This housing encloses a servo drive's two boards and, above them, the customer's connections. Datum: front joint face, underside and centre plane; x seen from the front, y rearward, z up. The shaft axis is at z = 28.6.

- Adapter, in front: 42 mm pilot, M3 threads on 31 × 42, 2.5 mm pin at (22.2, 41.6).
- Rear cover at y = 46.5: M3 at x = ±24, z = 4.6 and 70. It brings the boards, 47.8 mm wide, in from the rear. Both narrow to 35 mm below z = 10. The front one narrows to 32.8 mm above z = 54.4 and ends at 57.5; the rear one narrows to 38 mm above z = 59.5 and ends at 80.5.
- Lid at z = 86: M3 at x = ±25, y = -15.2 and 43.5.
- Two rubber cable entries, front and left (the left one centred at y = 13.9), slid in from above: groove 2 mm, neck 38.4 mm wide, bottom at z = 62.8.
- Cable anchor on pads at z = 62.2: M2.5 at (21.2, 6.5) and (-21.2, 33.2), 3 mm pegs at (±21.2, -6.2). It passes on a 60 N pull.

The motor in front reaches z = 57.2. Width 57.2 mm. Up to 8 W of heat, IP54. 5,000 a year.

Boards enter from the rear and cable entries from above, so the part is two rooms that meet. That suits die-casting in A380: a core from the rear forms the board room, a slide from the top forms the connector box, and two more slides form the sides. Only the three joint faces, the bore, the screw and pin holes and the threads are machined.

The box reaches 18.7 mm forward over the motor. Its underside starts at z = 58, which clears the motor by 0.8 mm.

Most walls are 3 mm. The side walls beside the boards are 3.8 mm to spread heat, and the room between them is 49.6 mm wide at the rear. Each notch for a cable entry has a 2 mm tongue along its edge and flares 1° so that the slide draws.

The front wall has plain 3.4 mm holes, because its screws go in from inside. Pads and pegs for the anchor are cast on the box floor. The rear left pad runs into the column behind it. If it reached the side wall over its whole length, it would foul the left cable entry: the rubber lip behind the tongue hangs to z = 61.4, 0.8 mm below the pad's top, over some 2 mm of its length. So in front of y = 35 the pad ends at x = -23.9, 1.7 mm short of the lip.

The part in CadQuery (millimetres):

```python
"""Housing. Its y runs from the front joint face; the y of lid screws, side entry, anchor screws and pegs is given from the motor's flange face, HOUSING_Y (91) further forward."""

from math import radians, sin, tan
import cadquery as cq

BODY = 57.2
HALF = BODY / 2  # also the height of the axis
LENGTH = 145.3
HEIGHT = 92.2
STOCK = 0.4  # on cast faces that are machined
LEAD = 0.4  # lead-in chamfers
CAST_R = 0.5  # in cast corners
GASKET_SET = 0.8
PITCH = {2.5: 0.45, 3: 0.5, 4: 0.7}
CLEARANCE = {2.5: 2.9, 3: 3.4, 4: 4.5}
FRONT_L = 18.6
SHEET = 0.5
STATOR_SHEETS = 45
STACK = SHEET * STATOR_SHEETS  # +-0.25: every pack is gauged under pressure, and a sheet is added or left out
REAR_L = 17.2
ENCODER_L, ADAPTER_L = 22.7, 10
WINDOW_D = 42
HOUSING_SCREW = (31, 42)
CLOCK_HOLE = 2.7
HOUSING_PIN = (-22.2, 13)
STATOR_Y = FRONT_L
REAR_Y = STATOR_Y + STACK
ENCODER_Y = REAR_Y + REAR_L
ADAPTER_Y = ENCODER_Y + ENCODER_L
HOUSING_Y = ADAPTER_Y + ADAPTER_L
HOUSING_L, HOUSING_H, WALL, BOX_L, BOX_R, BOX_Z = 46.5, 86, 3, 73, 3.5, 58
BOX_FRONT = LENGTH - BOX_L - HOUSING_Y
BOX_FLOOR, SIDE_WALL = 60.6, 3.8  # the side walls spread the heat
FOOT_DRAFT = 0.6  # underside
REAR_STOCK = 0.8
COLUMN, REAR_COLUMN_L, HATCH_W, HATCH_TOP = 8, 9, 40, 82
LEDGE_X, LEDGE_Z, LEDGE_ENDS = 17.3, 55.5, {1: 11, -1: 38}  # by side
LID_SCREW_X, LID_SCREW_YS, LID_SCREW_L = 25, (75.8, 134.5), 8
BACK_SCREW_X, BACK_SCREW_ZS, BACK_SCREW_L, BACK_SCREW_SEAT = 24, (4.6, 70), 8, 2.6
BACK_SCREW_BOSS = 4.2
SIDE_ENTRY_Y = 104.9
NECK_W = 38.4
NECK_Z = 62.8
TONGUE = 2
LIP = 1.4
ANCHOR_Z = 62.2
ANCHOR_T = 2.8
ANCHOR_SCREWS, ANCHOR_SCREW_L = [(21.2, 97.5), (-21.2, 124.2)], 8
ANCHOR_PEGS, ANCHOR_PEG_D, ANCHOR_PAD_D = [(x, 84.8) for x in (-21.2, 21.2)], 3, 5.4
LID_POCKET_DEPTH = 2.8


def corners(width, height):
    return [(a * width / 2, b * height / 2) for a, b in ((1, 1), (-1, 1), (-1, -1), (1, -1))]


def mirrored(right):
    return right + [(-p[0], *p[1:]) for p in right[::-1]]


def slope(length, angle):
    return length * tan(radians(angle))


HOUSING_SCREWS = corners(*HOUSING_SCREW)
LID_SCREWS = [(x, y) for x in (-LID_SCREW_X, LID_SCREW_X) for y in LID_SCREW_YS]
BACK_SCREWS = [(x, z) for x in (-BACK_SCREW_X, BACK_SCREW_X) for z in BACK_SCREW_ZS]
BACK_GRIP = BACK_SCREW_L - BACK_SCREW_SEAT - GASKET_SET
LID_GRIP = LID_SCREW_L - (HEIGHT - LID_POCKET_DEPTH - HOUSING_H)
ANCHOR_GRIP = ANCHOR_SCREW_L - ANCHOR_T


def anticlockwise(points):
    area = sum(a[0] * b[1] - a[1] * b[0] for a, b in zip(points, [*points[1:], points[0]]))
    return list(points if area > 0 else points[::-1])


def outline(points, plane):
    """A polygon; a third number rounds that corner."""
    points, path = anticlockwise(points), cq.Workplane(plane)
    for i, (a, b, c) in enumerate(zip([points[-1], *points], points, [*points[1:], points[0]])):
        corner, radius = cq.Vector(*b[:2]), b[2] if len(b) > 2 else 0
        u, v = ((cq.Vector(*p[:2]) - corner).normalized() for p in (a, c))
        half = u.getAngle(v) / 2
        start, end = (corner + w * (radius / tan(half)) for w in (u, v))
        path = path.lineTo(start.x, start.y) if i else path.moveTo(start.x, start.y)
        if radius:
            middle = corner + (u + v).normalized() * (radius / sin(half) - radius)
            path = path.threePointArc((middle.x, middle.y), (end.x, end.y))
    return path.close()


def shrunk(points, by):
    """The same polygon with every side moved inward."""
    points, result = anticlockwise(points), []
    for a, b, c in zip([points[-1], *points], points, [*points[1:], points[0]]):
        u, v = (cq.Vector(*q[:2]) - cq.Vector(*p[:2]) for p, q in ((a, b), (b, c)))
        u, v = u.normalized(), v.normalized()
        shift, convex = (u + v) * (by / (1 + u.dot(v))), u.cross(v).z > 0
        result.append((b[0] - shift.y, b[1] + shift.x, *[r - by if convex else r + by for r in b[2:]]))
    return result


def lofted(*outlines):
    return cq.Workplane(obj=cq.Solid.makeLoft([o.val() for o in outlines], True))


def drafted(points, plane, length, draft):
    """A polygon extruded from its plane, narrowing by the draft; length is signed."""
    end = cq.Workplane(plane).workplane(offset=length).plane
    return lofted(outline(points, plane), outline(shrunk(points, slope(abs(length), draft)), end))


def tap_depths(size, grip):
    """Depth of the thread and of its core hole, for a screw that enters by grip."""
    run_out = 1.5 * PITCH[size] + 0.1
    return round(grip + run_out, 1), round(grip + 2 * run_out + 0.1, 1)


def drilled(plane, points, d, depth):
    return cq.Workplane(plane).pushPoints(points).circle(d / 2).extrude(-depth)


def tapped(plane, points, size, grip):
    """Blind tapped holes, down from the points."""
    thread, core = tap_depths(size, grip)
    return drilled(plane, points, size, thread).union(drilled(plane, points, size - PITCH[size], core))


def pin(plane, points, d, length, draft):
    """A drafted boss or cored hole, rising from each of the points."""
    cone = cq.Solid.makeCone(d / 2, d / 2 - slope(length, draft), length)
    return cq.Workplane(plane).pushPoints(points).eachpoint(lambda loc: cone.moved(loc), True)


INSIDE = HALF - SIDE_WALL
HOUSING_TOP, HOUSING_END = HOUSING_H + STOCK, HOUSING_L + REAR_STOCK


def facing_front(y):
    """x and z of the product as a sketch plane at y."""
    return cq.Plane.named("XZ", (0, y, 0))


def level(z):
    return cq.Plane.named("XY", (0, 0, z))


def from_side(points):
    """A profile in y and z, across the whole width."""
    return outline(points, cq.Plane.named("YZ", (-HALF, 0, 0))).extrude(BODY)


def box_mouth(front, rear, inset, column, rear_column):
    """The top opening of the box, round its four screw columns."""
    x, post = HALF - inset, HALF - column
    right = [(post, front + inset, 1.2), (post, front + column, column - inset - 1.4), (x, front + column, 1.2),
             (x, rear - rear_column, 1.2), (post, rear - rear_column, 3), (post, rear - inset, 1.2)]
    return mirrored(right)


def entry_u(grow):
    """The notch that takes a cable entry, open at the top and drafted 1 degree."""
    half, bottom, top = NECK_W / 2 + grow, NECK_Z - grow, HOUSING_TOP
    flare = slope(top - bottom, 1)
    return [(-half - flare, top), (-half, bottom, 3 + grow), (half, bottom, 3 + grow), (half + flare, top)]


ENTRY_SEATS = [facing_front(BOX_FRONT), cq.Plane((-HALF, SIDE_ENTRY_Y - HOUSING_Y, 0), (0, -1, 0), (-1, 0, 0))]


def housing_lower_room():
    """What the core forms from the rear: the room for the upright boards, the hatch above it and the window to the motor"""
    boss_x, boss_z, roof_y = BACK_SCREW_X - BACK_SCREW_BOSS, BACK_SCREW_ZS[0] + BACK_SCREW_BOSS, HOUSING_L - REAR_COLUMN_L - 1
    right = [(boss_x, WALL, 1.6), (boss_x, boss_z, 2.6), (INSIDE, boss_z, 1.6), (INSIDE, BOX_FLOOR + 4)]
    roof = [(HOUSING_END, BOX_FLOOR + 1.2), (roof_y, BOX_FLOOR + 0.7), (roof_y - 3, BOX_FLOOR), (0, BOX_FLOOR)]
    hatch = mirrored([(HATCH_W / 2, HATCH_TOP - HALF, 1.5), (HATCH_W / 2, HATCH_TOP, 1.5)])
    return (
        drafted(mirrored(right), facing_front(HOUSING_END), HOUSING_END - WALL, 0.9)
        .faces("<Y").edges().fillet(CAST_R)
        .intersect(from_side([(0, 0), (HOUSING_END, 0), *roof]))
        .union(outline(hatch, facing_front(HOUSING_END)).extrude(WALL + REAR_STOCK + 1, taper=3))
        .union(pin(facing_front(WALL), [(0, HALF)], WINDOW_D - 0.5, WALL + STOCK, 3))
    )


def housing_upper_room():
    """What the top slide forms: the connector box, and a notch with a tongue for each cable entry."""
    room = (
        drafted(box_mouth(BOX_FRONT, HOUSING_L, WALL, COLUMN, REAR_COLUMN_L), level(HOUSING_TOP), BOX_FLOOR - HOUSING_TOP, 1)
        .faces("<Z").edges().fillet(CAST_R)
    )
    for seat in ENTRY_SEATS:
        lean = (
            cq.Workplane(seat)
            .transformed(rotate=(0.7, 0, 0), offset=(0, HOUSING_TOP, -TONGUE))
            .transformed(offset=(0, -HOUSING_TOP, 0))
            .plane
        )
        room = room.union(outline(entry_u(0), seat).extrude(-WALL - 1))
        room = room.union(outline(entry_u(LIP + 0.1), lean).extrude(-WALL))
    return room


def housing_casting():
    foot, eave = slope(HOUSING_END + STOCK, FOOT_DRAFT), slope(-BOX_FRONT, 1.2)
    casting = (
        from_side([(-STOCK, foot), (HOUSING_END, 0), (HOUSING_END, HOUSING_TOP), (BOX_FRONT, HOUSING_TOP), (BOX_FRONT, BOX_Z + eave), (-STOCK, BOX_Z, CAST_R)])
        .faces("<Y").edges("|Z").fillet(BOX_R)
        .cut(housing_lower_room())
        .cut(housing_upper_room())
    )
    # Two ledges, four pads and two pegs carry the cable anchor
    for way, end in LEDGE_ENDS.items():
        casting = casting.union(lofted(*[
            outline([(way * (LEDGE_X - grow), BOX_FLOOR), (way * (LEDGE_X - grow), LEDGE_Z - grow, 1.5), (way * (INSIDE + 0.2), LEDGE_Z - grow), (way * (INSIDE + 0.2), BOX_FLOOR)], facing_front(y))
            for y, grow in ((WALL, slope(end, 1)), (end, 0))
        ]))
    pads = [(x, y - HOUSING_Y) for x, y in [*ANCHOR_PEGS, ANCHOR_SCREWS[0]]]
    pegs = [(x, y - HOUSING_Y) for x, y in ANCHOR_PEGS]
    near, far = ANCHOR_SCREWS[1][1] - HOUSING_Y - ANCHOR_PAD_D / 2, LEDGE_ENDS[-1]  # the rear pad runs into its column
    edge, lip_end = ANCHOR_SCREWS[1][0] - ANCHOR_PAD_D / 2, SIDE_ENTRY_Y - HOUSING_Y + NECK_W / 2 + LIP + 0.5  # and is narrower beside the side entry's lip
    rear_pad = [(-LEDGE_X, near, 1), (-LEDGE_X, far), (1 - HALF, far), (1 - HALF, lip_end), (edge, lip_end, CAST_R), (edge, near, 1)]
    return (
        casting
        .union(pin(level(BOX_FLOOR), pads, ANCHOR_PAD_D, ANCHOR_Z - BOX_FLOOR, 4))
        .union(pin(level(ANCHOR_Z), pegs, ANCHOR_PEG_D, ANCHOR_T, 4))
        .union(drafted(rear_pad, level(BOX_FLOOR), ANCHOR_Z - BOX_FLOOR, 4))
    )


r = WINDOW_D / 2
front, rear = cq.Plane.named("XZ", (0, 0, HALF)), cq.Plane.named("ZX", (0, HOUSING_L, 0))
lid_screws = [(x, y - HOUSING_Y) for x, y in LID_SCREWS]
anchor_screws = [(x, y - HOUSING_Y) for x, y in ANCHOR_SCREWS]
window_lead = cq.Solid.makeCone(r + LEAD, r - LEAD, 2 * LEAD, cq.Vector(0, 0, HALF), cq.Vector(0, 1, 0))

housing = (
    housing_casting()
    # machined top, rear and front faces
    .intersect(cq.Workplane("XY").box(2 * BODY, 2 * HOUSING_L, 2 * HOUSING_H))
    .cut(cq.Workplane("XZ").box(2 * BODY, BOX_Z - 0.2, 1, centered=(True, False, False)))
    # front wall
    .cut(drilled(front, [(0, 0)], WINDOW_D, WALL))
    .cut(cq.Workplane(obj=window_lead))
    .cut(drilled(front, HOUSING_SCREWS, CLEARANCE[3], WALL))
    .cut(drilled(front, [(-HOUSING_PIN[0], HOUSING_PIN[1])], CLOCK_HOLE, WALL))
    # screws of the back, the lid and the cable anchor
    .cut(tapped(rear, [(z, x) for x, z in BACK_SCREWS], 3, BACK_GRIP))
    .cut(tapped(level(HOUSING_H), lid_screws, 3, LID_GRIP))
    .cut(tapped(level(ANCHOR_Z), anchor_screws, 2.5, ANCHOR_GRIP))
    .cut(drilled(level(ANCHOR_Z), anchor_screws, 2.5 - PITCH[2.5], ANCHOR_Z - LEDGE_Z + 1))
)

result = housing
```
